Design the fixed half of a drone arm's folding joint. Datum: the tube's axis at the joint face; x outward, y left, z up.

A 30 mm tube with a 26 mm bore comes from the body and ends at x = -15. It has a 3.1 mm hole below, at x = -20.5. Cables pass through; their liner's flange, 29.7 x 1.5 mm, sits against the tube's end.

The moving half has a 38 mm high face and two lugs, at y = ±31, 14 mm high, of 9 mm radius with a square point facing sideways. Above and below them it is cut away in 18.4 mm squares, set at 45° and centred on the pins, to take the fixed half's lugs. A 1 mm washer lies below the hinge lug and a 1 mm bush flange above. A 0.9 mm bush flange lies below the lock lug. It swings 91° clockwise, seen from above, about y = -31, and must stop there.

Hinge pin: 12 mm above the lug, 8 mm below, sprung down with 4 kN. Lock at y = +31: 10 mm above, 8 mm to z = -13, then M6.

Lift bends the joint with 143 N·m. 400 a year, outdoors.

The lift tries to open the lower edge of the joint. With the face 19 mm above the axis, the two pins hold 143 / 0.019 = 7.5 kN, so about 3.8 kN each. I mill the fork from 7075-T6 and anodise it.

Each pin runs in two lugs, 11 mm thick below and 10.7 above, so it is held on both sides of the moving lug. The slot runs from z = -8 to 8.3: washer, lug and flange fill 16 mm and 0.3 is left to turn. The pockets are squares set at 45°. They clear the pointed lugs when the arm is open, and their corner stops the point when it is folded.

The lower lug at the lock is bored 8 mm for 5 mm, then tapped M6, so a plain journal takes the shear and not the thread.

The socket behind the face holds 45 mm of tube. It is bonded, slit and pinched by an M4 screw, and an M3 screw from below sets the tube's angle. A 26 mm bore lets the cables through.

CAD program (CadQuery, mm):

```python
"""Hinge fork. The inner half; x runs inward from the joint face, and it is fitted upside down, so its top is at -z."""

import math
import cadquery as cq

CLEAR = {2.5: 2.9, 3: 3.4, 4: 4.5, 5: 5.5, 6: 6.6, 8: 9}
LEAD_IN = 0.3
TUBE_D, TUBE_WALL = 30, 2
TUBE_PLAY = 0.15  # in every socket: drawn tube runs up to 0.1 over
HINGE_H, HINGE_BLOCK, HINGE_L, SLEEVE_D = 38, 24, 60, 36
HINGE_SEAT, HINGE_BORE = 15, TUBE_D + TUBE_PLAY
PIN_Y = 31
PIN_D = 8
KNUCKLE_R = 9
KNUCKLE_PLAY = 0.2
KNUCKLE_TIP = KNUCKLE_R * math.sqrt(2)
FORK_SLOT = (-8, 8.3)
PINCH_X, PINCH_REACH, PINCH_R, PINCH_H, PINCH_FILLET = 51, 5, 5.5, 16, 5.2
SLIT_W, SLIT_SAW_D, HINGE_SAW_AT = 1.5, 50, (50, 35)
TUBE_SCREW_X = 20.5  # a screw from below clocks each tube in its half
LINER_FLANGE = 1.5
PIN_HEAD_D = 12
LOCK_D = 10
LOCK_SINK = 5
TAIL_THREAD = 6
PINS = [(0, -PIN_Y), (0, PIN_Y)]  # hinge pin, lock screw
PINCH_Y = SLEEVE_D / 2 + PINCH_REACH


def bore(x, y, z, diameter, depth):
    """A cutter for a hole that rises from z."""
    return cq.Workplane("XY", origin=(x, y, z)).circle(diameter / 2).extrude(depth)


def collar(diameter, length):
    """A sleeve with its pinch lug toward +y."""
    reach = diameter / 2 + PINCH_REACH + PINCH_R
    return (
        cq.Workplane("YZ", origin=(HINGE_BLOCK, 0, 0))
        .circle(diameter / 2)
        .extrude(length)
        .moveTo(reach / 2, 0)
        .rect(reach, PINCH_H)
        .extrude(length)
        .edges("|X")
        .filter(lambda e: abs(abs(e.Center().z) - PINCH_H / 2) < 0.01 and e.Center().y < diameter / 2)
        .fillet(PINCH_FILLET)
    )


def hinge_plan():
    """The diamond with its pointed lugs, and the sleeve with its pinch lug."""
    tip, side, lug = PIN_Y + KNUCKLE_TIP, SLEEVE_D / 2 + 1, PINCH_Y + PINCH_R
    flank = KNUCKLE_R / math.sqrt(2)
    root = PIN_Y - KNUCKLE_R
    return (
        cq.Workplane("XY")
        .moveTo(0, -tip)
        .lineTo(tip - side, -side)
        .lineTo(HINGE_L, -side)
        .lineTo(HINGE_L, lug)
        .lineTo(PINCH_X - 4, lug)
        .lineTo(PINCH_X - 4 - lug + side, side)
        .lineTo(tip - side, side)
        .lineTo(0, tip)
        .lineTo(-flank, PIN_Y + flank)
        .threePointArc((-KNUCKLE_R, PIN_Y), (0, root))
        .lineTo(0, -root)
        .threePointArc((-KNUCKLE_R, -PIN_Y), (-flank, -PIN_Y - flank))
        .close()
        .extrude(HINGE_H, both=True)
        .edges("|Z")
        .filter(lambda e: abs(e.Center().y - lug) < 0.01)
        .fillet(PINCH_R)
        .edges("|Z")
        .filter(
            lambda e: e.Center().x < HINGE_L - 0.01
            and min(abs(abs(e.Center().y) - side), abs(abs(e.Center().y) - root)) < 0.01
        )
        .fillet(PINCH_FILLET)
    )


LOCK_SEAT = FORK_SLOT[0] - LOCK_SINK  # the lock's lower journal reaches into the lower lug and takes the shear
UPPER_LUG_HOLES = list(zip(PINS, (PIN_HEAD_D, LOCK_D)))

fork = (
    cq.Workplane("XY")
    .box(HINGE_L, 4 * PIN_Y, HINGE_H)
    .translate((HINGE_BLOCK - HINGE_L / 2, 0, 0))
    .union(collar(SLEEVE_D, HINGE_L - HINGE_BLOCK))
    .intersect(hinge_plan())
)

# the slot in which the other half's lugs turn
slot = (
    cq.Workplane("XY", origin=(0, 0, -FORK_SLOT[1]))
    .pushPoints(PINS)
    .polygon(4, 2 * math.sqrt(2) * (KNUCKLE_R + KNUCKLE_PLAY))
    .extrude(FORK_SLOT[1] - FORK_SLOT[0])
)
fork = fork.cut(slot)

# tube socket, with its lead-in at the mouth
socket_end = HINGE_SEAT - LINER_FLANGE
socket = (
    cq.Workplane("XY")
    .polyline([
        (-KNUCKLE_R, 0),
        (-KNUCKLE_R, TUBE_D / 2 - TUBE_WALL),
        (socket_end, TUBE_D / 2 - TUBE_WALL),
        (socket_end, HINGE_BORE / 2),
        (HINGE_L - LEAD_IN, HINGE_BORE / 2),
        (HINGE_L, HINGE_BORE / 2 + LEAD_IN),
        (HINGE_L, 0),
    ])
    .close()
    .revolve(360, (0, 0, 0), (1, 0, 0))
)
fork = fork.cut(socket)

# pinch slit
saw = (
    cq.Workplane("XY", origin=(*HINGE_SAW_AT, -SLIT_W / 2))
    .circle(SLIT_SAW_D / 2)
    .extrude(SLIT_W)
)
fork = fork.cut(saw)

# pinch screw and tube screw
fork = (
    fork.cut(bore(PINCH_X, PINCH_Y, -HINGE_H / 2, 4, HINGE_H))
    .cut(bore(PINCH_X, PINCH_Y, -PINCH_H / 2, CLEAR[4], PINCH_H / 2))
    .cut(bore(TUBE_SCREW_X, 0, HINGE_H / 4, 3, HINGE_H / 4))
)

# hinge pin and lock screw
fork = (
    fork.cut(bore(*PINS[0], -HINGE_H / 2, PIN_D, HINGE_H))
    .cut(bore(*PINS[1], -HINGE_H / 2, TAIL_THREAD, HINGE_H))
    .cut(bore(*PINS[1], 0, PIN_D, -LOCK_SEAT))
)
for pin, diameter in UPPER_LUG_HOLES:
    fork = fork.cut(bore(*pin, -HINGE_H / 2, diameter, HINGE_H / 2))
fork = fork.faces("<Z").edges("%CIRCLE").filter(lambda e: e.IsClosed()).chamfer(LEAD_IN)

result = fork
```
